If control fails, this block stops a robot's turning column. It stands on the fixed reducer's flange, and a runner on the column hits a buffer on one of its two sides.

Datum: the column's axis and the flange's top, in mm. Two M16 screws at radius 270, 105 apart, hold the block. Round each stands a hardened sleeve, 24 outside and 17 inside, 20 proud, good for some 1100 N/mm² in shear. The buffers are 50 across with M10 studs and sit at radius 312, height 35, facing both ways along the circle. Each pushes with 190 kN. Width between them costs travel.

A zeroing pin comes down at radius 322, its tip 66 above the flange, and needs a mark to find. Free room: radius 235 to 370, height 70. Indoors under a cover, 55 °C. 400 a year.

The block is a T: a bar 150 × 48 mm on the two screws, and a finger that carries both buffers out to their radius. It is 65 mm high.

The finger decides the steel. The hit lands 27 mm from its root, where the section is 65 × 40 mm, so 190 kN bends it with about 300 N/mm². Hence 42CrMo4, milled from sawn bar. At 40 mm the finger still costs little travel.

One sleeve sits in a close round hole and takes the push. The other sits in a slot and only stops the block from turning, so the pitch of the screws needn't be exact. The first sleeve then carries about 208 kN on 225 mm², or 920 N/mm² with the screws' friction left out, the narrowest margin here.

A V groove 1.5 mm deep along the finger's top is the mark for the zeroing pin.

The model, in build123d:

```python
"""A1 stop block."""

import math
from collections import namedtuple
from build123d import *

LEAD = 0.8  # lead-in at the mouth of a seat
BORED = 0.3  # taken out of a large drilled hole by the boring head
FACE_R = 25  # left by the face mill in the corners of a flat
PITCH = {3: 0.5, 4: 0.7, 5: 0.8, 6: 1, 8: 1.25, 10: 1.5, 12: 1.75, 16: 2, 18: 1.5, 32: 1.5, 36: 2}
CLEAR = {3: 3.4, 4: 4.5, 5: 5.5, 6: 6.6, 8: 9, 10: 11, 12: 13.5, 16: 17.5, 24: 26}
SINK = {6: 13, 8: 15, 10: 18, 12: 20, 16: 26}
TAP_DRILL = {3: 2.5, 4: 3.3, 5: 4.2, 6: 5, 8: 6.8, 10: 8.5, 12: 10.2, 16: 14, 18: 16.5, 32: 30.5, 36: 34}
Seat = namedtuple("Seat", "at d height cored spigot lead", defaults=(0, 0, False))
Holes = namedtuple("Holes", "at spots d depth tap sink fit", defaults=(False, None, False))
NOTCH = 1.5


def facing(way, x=0, y=0, z=0):
    """The plane through a point that looks along an axis."""
    normal = {"X": (1, 0, 0), "Y": (0, 1, 0), "Z": (0, 0, 1)}[way[1]]
    return Plane((x, y, z), x_dir=(0, 1, 0) if way[1] == "X" else (1, 0, 0), z_dir=Vector(normal) * (1 if way[0] == "+" else -1))


def shifted(at, u, v, w=0):
    return Plane(at.from_local_coords((u, v, w)), x_dir=at.x_dir, z_dir=at.z_dir)


def polar(radius, angle):
    return radius * math.cos(math.radians(angle)), radius * math.sin(math.radians(angle))


def circle_of(count, diameter, first=0.0):
    return [polar(diameter / 2, first + 360 * k / count) for k in range(count)]


def corners_of(u, v):
    return [(u / 2, v / 2), (-u / 2, v / 2), (-u / 2, -v / 2), (u / 2, -v / 2)]


def tapped(at, spots, size, depth):
    return Holes(at, spots, size, depth, True)


def through(at, spots, size, depth, sunk=0, sink=0):
    return Holes(at, spots, CLEAR[size], depth, False, (sink or SINK[size], sunk) if sunk else None)


CENTRE = [(0, 0)]
Reducer = namedtuple("Reducer", "flange thick spigot sunk body height ring carrier pilot rise bore case_screw case_spots screw spots pins ports notch", defaults=((), ()))
GROUPED = [polar(r, group + a) for group in (60, 180, 300) for r, row in ((134, (-13, 0, 13)), (164, (-16.5, -5.5, 5.5, 16.5))) for a in row]
A2_GAUGE_ANGLE = -14
MAIN_GEAR = Reducer(600, 60, 480, 110, 470, 116, 436, 384, 110, 6, 55, 16, circle_of(16, 540, 11.25), 16, GROUPED, ((270, 0), (164, 0)), ((135, 29), (270, 29)), (300, 90 + A2_GAUGE_ANGLE, 52))
STOP_SCREWS, STOP_BAR, STOP_HEIGHT, STOP_GRIP, SLEEVE = MAIN_GEAR.case_spots[11:13], (-285, -237), 65, 49, (24, 40, 17)  # sleeve: diameter, length, bore
STOP_HOLES = through(facing("+Z", z=STOP_GRIP), STOP_SCREWS, 16, STOP_GRIP + 1, STOP_HEIGHT - STOP_GRIP)
STOP_SLEEVE = Holes(facing("-Z"), [(STOP_SCREWS[0][0], -STOP_SCREWS[0][1])], SLEEVE[0], SLEEVE[1] / 2 + 1, fit=True)
STOP_SLOT = facing("-Z", *STOP_SCREWS[1], STOP_SLEEVE.depth), SLEEVE[0] + 2, SLEEVE[0] + 0.05, STOP_SLEEVE.depth  # floor, length, width, depth
A1_STOP_LENGTH, FINGER_WIDTH, FINGER_END = 150, 40, -340
A1_NOTCH = facing("+Z", 0, -310, STOP_HEIGHT).rotated((0, 0, 90)), 60  # along the finger's top; its length
A1_STOP_FACES = [facing(way, side * FINGER_WIDTH / 2, -312, 35) for way, side in (("-X", -1), ("+X", 1))]


def outline(at, corners):
    """A face on a plane through corners (u, v) or (u, v, radius)."""
    points, edges, ends = [Vector(c[0], c[1]) for c in corners], [], []
    for k, (point, corner) in enumerate(zip(points, corners)):
        if len(corner) < 3:
            ends.append((point, point))
            continue
        back, on = (points[k - 1] - point).normalized(), (points[(k + 1) % len(points)] - point).normalized()
        half = math.radians(back.get_angle(on)) / 2
        ends.append((point + back * corner[2] / math.tan(half), point + on * corner[2] / math.tan(half)))
        edges.append(Edge.make_three_point_arc(ends[-1][0], point + (back + on).normalized() * corner[2] * (1 / math.sin(half) - 1), ends[-1][1]))
    edges += [Edge.make_line(a[1], b[0]) for a, b in zip(ends, ends[1:] + ends[:1]) if (a[1] - b[0]).length > 1e-6]
    return at * Face(Wire(edges))


def oblong(at, u, v, radius=0):
    return outline(at, [(*c, radius) if radius else c for c in corners_of(u, v)])


def about(at, profile):
    """A half section (radius, height) and the plane's axis, to be revolved."""
    return outline(Plane(at.origin, x_dir=at.x_dir, z_dir=-at.y_dir), profile), Axis(at.origin, at.z_dir)


def round_solid(at, profile):
    face, axis = about(at, profile)
    return Solid.revolve(face, 360, axis)


def seat_cut(seat):
    if isinstance(seat.d, tuple):
        return Solid.extrude(oblong(seat.at, *seat.d, FACE_R if seat.cored else 0), seat.at.z_dir * (seat.height + 0.5))
    r, inner = seat.d / 2, seat.spigot / 2
    mouth = [(r, seat.height - LEAD), (r + LEAD, seat.height), (r + LEAD, seat.height + 0.5)] if seat.lead else [(r, seat.height + 0.5)]
    return round_solid(seat.at, [(inner, 0), (r, 0), *mouth, (inner, seat.height + 0.5)])


def milling(seats):
    return [seat_cut(seat) for seat in seats]


def drilled_depth(holes):
    """A tap needs two pitches of drilled hole under its tip."""
    return holes.depth + 2 * PITCH[holes.d] if holes.tap else holes.depth


def hole_cuts(holes):
    r = holes.d / 2
    profile = [(0, holes.sink[1] + 1), (holes.sink[0] / 2, holes.sink[1] + 1), (holes.sink[0] / 2, 0), (r, 0)] if holes.sink else [(0, 1), (r, 1)]
    profile += [(r, -holes.depth)]
    if holes.tap:
        profile += [(TAP_DRILL[holes.d] / 2, -holes.depth), (TAP_DRILL[holes.d] / 2, -drilled_depth(holes))]
    if holes.fit and holes.d > 25:  # a large drill leaves its cone
        profile += [(r - BORED, -holes.depth), (0, -holes.depth - (r - BORED) * math.tan(math.radians(31)))]
    else:
        profile += [(0, -drilled_depth(holes))]
    cut = round_solid(Plane.XY, profile)
    return [cut.moved(shifted(holes.at, *spot).location) for spot in holes.spots]


def drilling(*sets):
    return [cut for holes in sets for cut in hole_cuts(holes)]


def slot(at, length, width):
    return oblong(at, length, width, width / 2)


def notch(at, length):
    """A V groove of 90 degrees along a plane's x, as a pointed cutter leaves it."""
    section = [(0, -NOTCH), (NOTCH + 1, 1), (0, 1)]
    ends = [Solid.revolve(face, 180, axis) for face, axis in (about(Plane(at.location * Pos(side * length / 2, 0, 0) * Rot(0, 0, -90 * side)), section) for side in (1, -1))]
    vee = outline(Plane(at.from_local_coords((-length / 2, 0)), x_dir=at.y_dir, z_dir=at.x_dir), [*section[:2], (-NOTCH - 1, 1)])
    return Solid.extrude(vee, at.x_dir * length).fuse(*ends)


FINGER_SIDE = (A1_STOP_LENGTH - FINGER_WIDTH) / 2
A1_STOP = ([(side * A1_STOP_LENGTH / 2, y) for side, y in zip((-1, 1, 1, -1), sorted((FINGER_END, STOP_BAR[1]) * 2))], STOP_HEIGHT,
           [Seat(facing("-Y", side * (FINGER_WIDTH + FINGER_SIDE + 20) / 2, STOP_BAR[0], STOP_HEIGHT / 2), (FINGER_SIDE + 20, STOP_HEIGHT + 10), STOP_BAR[0] - FINGER_END) for side in (-1, 1)],
           [STOP_HOLES, STOP_SLEEVE, *[tapped(at, CENTRE, 10, 18) for at in A1_STOP_FACES]])


def milled_block(corners, thick, seats, holes):
    with BuildPart() as block:
        extrude(outline(Plane.XY, corners), thick, dir=(0, 0, 1))
        add(milling(seats), mode=Mode.SUBTRACT)
        for group in holes:
            add(drilling(group), mode=Mode.SUBTRACT)
    return block.part


with BuildPart() as block:
    add(milled_block(*A1_STOP))
    extrude(slot(*STOP_SLOT[:3]), STOP_SLOT[3], mode=Mode.SUBTRACT)
    add(notch(*A1_NOTCH), mode=Mode.SUBTRACT)

result = block.part
```
